Two joints of a desktop robot arm each end in a gear pair whose play is taken up by a sprung thin wheel beside the main wheel. Please design the main wheel: 3,000 a year, the same piece for both joints, though the springs push opposite ways in them.

Heights are from the gear case's floor:
- Pinion: module 0.6, 13 teeth, shift +0.3, 28.5 mm away, teeth from 0.5 to 7.5.
- Shaft: 12.025 mm from 0.3 to 6.7, then a 17 mm shoulder.
- Thin wheel: 1.5 mm thick, 14.5 mm bore, against that shoulder. Its two 3 mm pins, at radius 14.5, reach 3.05 mm into your wheel. Beside each pin lies one spring, 3 mm across and 8 mm long.

The pair's ratio is 82:13. Peak torque is 6 N m, both ways. The case is closed and greased, 51.6 mm across inside.

At a pitch radius of 24.6 mm, 6 N m makes 244 N at the teeth, on a face only 4.4 mm wide once the thin wheel has its room. That calls for case-hardened steel. The blank is turned, the 82 teeth are hobbed, and the bore is ground after hardening. A shift of -0.3 matches the pinion's, so the centre distance stays 28.5 mm.

The 12 mm bore is pressed on the 12.025 mm seat, which needs no key. A 14.45 mm hub carries the thin wheel with 0.05 mm of clearance and fills the length up to the shaft's shoulder.

Two pockets, 3.3 mm deep, hold pins and springs. Each has room for a spring on either side of its pin, so one wheel serves both joints. The pocket ends are cut across, which gives the spring a flat to push on. Four 11 mm holes save weight.

The model, in CadQuery:

```python
"""Output wheel. The gear case's floor, from which the brief gives its heights, lies at z = 25."""

import math
import cadquery as cq


def polar(r, angle, x=0.0, y=0.0):
    return x + r * math.cos(math.radians(angle)), y + r * math.sin(math.radians(angle))


LEAD = 0.3
DOWEL = 3
OUTPUT_WHEEL = (0.6, 82, -0.3, 0.03)
SPLIT_T = 1.5
SPLIT_GAP = 0.05
OUTPUT_HUB = 14.5
OUTPUT_SPRING_R = 14.5
SPRING_POCKET = 3.3
OUTPUT_HOLES = (11, [polar(15.6, side * 24 + k) for k in (0, 180) for side in (-1, 1)])


def tip_d(gear):
    return gear[0] * (gear[1] + 2 + 2 * gear[2])


WHEEL_IN = 25.7
WHEEL_OUT = 31.7
OUTPUT_SPLIT = WHEEL_OUT - SPLIT_T - 2 * SPLIT_GAP
OUTPUT_SEAT = 12
WHEEL_SPRING = (3, 0.5, 8, 10.2)


def level(z):
    return cq.Workplane("XY", origin=(0, 0, z))


def teeth(gear, z):
    """An involute wheel's outline, with a tooth on +x."""
    module, count, shift, thinning = gear
    pitch, angle = module * count / 2, math.radians(20)
    base, tip, root = pitch * math.cos(angle), tip_d(gear) / 2, pitch - module * (1.25 - shift)
    involute = lambda a: math.tan(a) - a
    half = lambda r: math.degrees((module * (math.pi / 2 + 2 * shift * math.tan(angle)) - thinning) / (2 * pitch) + involute(angle) - involute(math.acos(min(base / r, 1))))
    flank = [root, (max(root, base) + tip) / 2 - 0.1 * module, tip]
    outline = level(z).moveTo(*polar(root, -half(root)))
    for k in range(count):
        turn = 360 * k / count
        up, down = ([polar(r, turn + way * half(r)) for r in flank] for way in (-1, 1))
        if k:
            outline = outline.lineTo(*up[0])
        outline = outline.threePointArc(up[1], up[2]).lineTo(*down[2]).threePointArc(down[1], down[0])
    return outline.close()


def spring_pockets(r, face):
    """Two pockets in a split wheel's thick half. The thin half's pin stands in the middle of each, and the spring lies on either side of it."""
    end = DOWEL / 2 + WHEEL_SPRING[2]
    x = end - SPRING_POCKET / 2
    return (
        level(face)
        .pushPoints([(0, r), (0, -r)])
        .rect(2 * end - 1, SPRING_POCKET + LEAD)
        .extrude(-SPRING_POCKET)
        .pushPoints([(x, r), (-x, r), (x, -r), (-x, -r)])
        .slot2D(2 * SPRING_POCKET, SPRING_POCKET, 90)
        .extrude(-SPRING_POCKET)
    )


hub = level(WHEEL_IN).circle((OUTPUT_HUB - 0.05) / 2).extrude(WHEEL_OUT - WHEEL_IN)

result = (
    teeth(OUTPUT_WHEEL, WHEEL_IN)
    .extrude(OUTPUT_SPLIT - WHEEL_IN)
    .union(hub)
    .faces(">Z")
    .workplane(origin=(0, 0, WHEEL_OUT))
    .hole(OUTPUT_SEAT)
    .edges("%CIRCLE")
    .edges(cq.selectors.BoxSelector((-6.5, -6.5, WHEEL_IN - 1), (6.5, 6.5, WHEEL_OUT + 1), boundingbox=True))
    .chamfer(LEAD)
    .faces(">Z")
    .workplane(origin=(0, 0, WHEEL_OUT))
    .pushPoints(OUTPUT_HOLES[1])
    .hole(OUTPUT_HOLES[0])
    .cut(spring_pockets(OUTPUT_SPRING_R, OUTPUT_SPLIT))
)
```
